Two of these go into each motor, one at each end of the stator stack, so 40,000 a year. They keep the copper off the steel where it turns round the teeth.

The stack is 98 mm outside and 58 mm in the bore. It has twelve teeth 8 mm wide, the first at 0°. The slots between them reach out to a radius of 44 mm, with mouths 2.8 mm wide for the winding needle. Holes of 2.5 mm lie on a radius of 45.5 mm, at 30° and every 90°.

Each coil lies from 31.3 to 42.3 mm from the axis. It builds up 2.7 mm high at its inner end and 5.6 mm at its outer end. The rotor turns inside at a radius of 28.5 mm, and the housing's bore is 97 mm at its narrowest.

The winding works at 310 V, runs hot and is dipped in varnish. At one end, a cap will rest on this piece above the coils.

The shape has walls, pegs and twelve fingers, and 40,000 a year pays for a mould. Glass-filled PA6 stays stiff under winding tension and insulates.

A disc 2.5 mm thick copies the stack's teeth and slots, so the needle passes freely. Its bore is 58.6 mm, 0.8 mm clear of the rotor all round, and its 95 mm outside clears the housing by 1 mm.

On each tooth a stop 6 mm high keeps the coil from sliding toward the rotor. It stands well above the coil's 2.7 mm, so the cap can rest on it. A collar at the rim rises 7.5 mm above the disc, past the 5.6 mm of copper.

Four pegs clock it to the stack. They are 2.1 mm in holes of 2.5 mm. That play of 0.2 mm a side takes up an error in shrinkage of 0.4 % at their radius. Chamfered tips help them in.

CAD program (CadQuery, mm):

```python
"""End insulator."""

import math
import cadquery as cq

STATOR_BORE = 58
SLOTS, TOOTH_W, SLOT_R, TIP_X, SLOT_MOUTH = 12, 8, 44, 31, 2.8  # the winding needle is 2.3 wide
PEG_R = 45.5
PEG_D = 2.5
PEG_ANGLE = 30
INSULATOR_T = 2.5
PEG_PLAY, PEG_L, PEG_LEAD_IN = 0.4, 3, 0.4  # the play takes up the scatter of the insulator's shrinkage
COLLAR_H = 10
COIL_STOP_H = 6


def turned(point, angle):
    x, y = point
    c, s = math.cos(math.radians(angle)), math.sin(math.radians(angle))
    return x * c - y * s, x * s + y * c


def slot_side():
    """One flank of a slot that lies about +X: where it leaves the tooth's tip and where it meets the yoke."""
    y = TOOTH_W / 2
    return [turned(p, -180 / SLOTS) for p in ((TIP_X, y), (math.sqrt(SLOT_R**2 - y * y), y))]


SLOT_LIP = [(STATOR_BORE / 2 - 1, -SLOT_MOUTH / 2), (STATOR_BORE / 2 + 1.3, -SLOT_MOUTH / 2)]


def slots():
    side = SLOT_LIP + slot_side()
    other = [(x, -y) for x, y in side]
    one = (
        cq.Workplane("XY")
        .polyline(side[::-1] + other)
        .threePointArc((SLOT_R, 0), side[-1])
        .close()
        .extrude(INSULATOR_T)
    )
    return cq.Workplane("XY").polarArray(0, 180 / SLOTS, 360, SLOTS).eachpoint(one.val())


INSULATOR_R = PEG_R + 2

rim = INSULATOR_R

plate = (
    cq.Workplane("XY")
    .circle(rim)
    .circle(STATOR_BORE / 2 + 0.3)
    .extrude(INSULATOR_T)
    .cut(slots())
)

collar = (
    cq.Workplane("XZ")
    .polyline([(rim - 1.8, INSULATOR_T), (rim, INSULATOR_T), (rim - 0.15, COLLAR_H), (rim - 1.65, COLLAR_H)])
    .close()
    .revolve(360, (0, 0, 0), (0, 1, 0))
)

coil_stops = (
    cq.Workplane("XY", origin=(0, 0, INSULATOR_T))
    .polarArray(TIP_X - 0.75, 0, 360, SLOTS)
    .rect(1.5, TOOTH_W)
    .extrude(COIL_STOP_H, taper=1)
)

pegs = (
    cq.Workplane("XY")
    .polarArray(PEG_R, PEG_ANGLE, 360, 4)
    .circle((PEG_D - PEG_PLAY) / 2)
    .extrude(-PEG_L)
)

result = (
    plate.union(collar)
    .union(coil_stops)
    .union(pegs)
    .faces("<Z")
    .edges()
    .chamfer(PEG_LEAD_IN)
)
```
